This part closes the top of a small robot arm's base and carries the gear unit of its vertical axis; 20 are needed a year. Measured from that axis, with x forward and z = 0 at the gear's seat, the gear has a 74 mm body that hangs down through the part and a 95 mm flange with twelve M3 screws on an 84 mm circle. The base's rim below is a 72 mm radius joined to a box 100 mm wide that ends at x = -135, with M5 threads at (46, ±46), (-12, ±64) and (-126, ±41); a motor hangs underneath on four M5 standoffs at x = -87 and -39, y = ±37, and a cable clip on a fifth at (-12, 50.5). The turning link sweeps 2 mm above the seat between radii of 58 and 80 mm, and the arm tilts the gear with up to 137 N m.

Everything here hangs on one flat seat and one bore, so I mill the part from 15 mm aluminium plate, which leaves stock to face both sides down to 12 mm. That takes two set-ups, and the mark in the front edge a third. Its outline follows the base's rim.

At 137 N m the most loaded flange screw pulls with 4 x 137 / (12 x 0.084) = 544 N. Threads 11 mm deep in the plate hold that easily. The 74 mm bore has a lead-in for the gear's body.

Four of the six screws to the base lie under the turning link, which passes only 2 mm above. All six heads therefore sit in counterbores 5.5 mm deep, half a millimetre below the face, with 6.5 mm of plate left under them. The five standoff threads go right through.

A dimple in the front edge marks the axis's zero position.

The model, in OpenSCAD:

```openscad
// Deck. Here z = 0 is the underside, and the gear's seat lies at z = 12.

$fn = 96;
FN_LARGE = 192;
FN_HOLE = 32;
eps = 0.01;

SIDES = [-1, 1];
CLEAR_5 = 5.5;  // ISO 273, medium
J1_DISTANCE = 63;  // distance of the belt's pulleys

// hollow strain wave unit with a crossed roller bearing, size 20
REDUCER_CIRCLE = 84;
REDUCER_COUNT = 12;
REDUCER_SCREW = 3;
REDUCER_BODY = 74;

MOTOR_PLATE_SCREWS = [48, 74];
MARK_D = 1.8;  // a dimple on both links of each axis: at zero they stand in line, and the encoder's turn count is set
MARK_DEPTH = 1.5;
BASE_R = 72;
BASE_REAR = -135;
BASE_HALF = 50;
REAR_R = 6;
WAIST_R = 20;
DECK_T = 12;
DECK_SCREWS = [[46, 46], [46, -46], [-12, 64], [-12, -64], [-126, 41], [-126, -41]];
BASE_CLIP = [-12, 50.5];

function ring(diameter, count, start = 0) =
    [for (k = [0 : count - 1]) diameter / 2 * [cos(start + 360 * k / count), sin(start + 360 * k / count)]];

function grid(size, at = [0, 0]) =
    [for (i = SIDES, j = SIDES) at + [i * size.x / 2, j * size.y / 2]];

module holes(points, d) {
    for (p = points)
        translate(p)
            circle(d = d, $fn = FN_HOLE);
}

// Cuts down from the seat to the given depth.
module sink(depth) {
    translate([0, 0, DECK_T - depth])
        linear_extrude(height = depth + eps)
            children();
}

// A 90 degree cone at the mouth of the unit's bore.
module lead_in(d, wide) {
    depth = (wide - d) / 2;
    translate([0, 0, DECK_T - depth - eps])
        cylinder(d1 = d - 2 * eps, d2 = wide + 2 * eps, h = depth + 2 * eps, $fn = FN_LARGE);
}

module base_outline() {
    offset(r = -WAIST_R) offset(delta = WAIST_R) {
        circle(BASE_R, $fn = FN_LARGE);
        hull() {
            for (j = SIDES)
                translate([BASE_REAR + REAR_R, j * (BASE_HALF - REAR_R)])
                    circle(REAR_R, $fn = 48);
            translate([-1, -BASE_HALF])
                square([1, 2 * BASE_HALF]);
        }
    }
}

module deck_profile() {
    difference() {
        base_outline();
        circle(d = REDUCER_BODY, $fn = FN_LARGE);
        holes(DECK_SCREWS, CLEAR_5);
        holes(concat(grid(MOTOR_PLATE_SCREWS, [-J1_DISTANCE, 0]), [BASE_CLIP]), 5);
    }
}

// Cuts a dimple in the front of the rim.
module zero_mark() {
    translate([BASE_R - MARK_DEPTH, 0, DECK_T / 2])
        rotate([0, 90, 0])
            cylinder(d = MARK_D, h = MARK_DEPTH + 1, $fn = FN_HOLE);
}

difference() {
    linear_extrude(height = DECK_T) deck_profile();
    lead_in(REDUCER_BODY, REDUCER_BODY + 1);
    sink(min(DECK_T, 3 * REDUCER_SCREW + 2))
        holes(ring(REDUCER_CIRCLE, REDUCER_COUNT, 180 / REDUCER_COUNT), REDUCER_SCREW);
    sink(5.5) holes(DECK_SCREWS, 9.5);
    zero_mark();
}
```
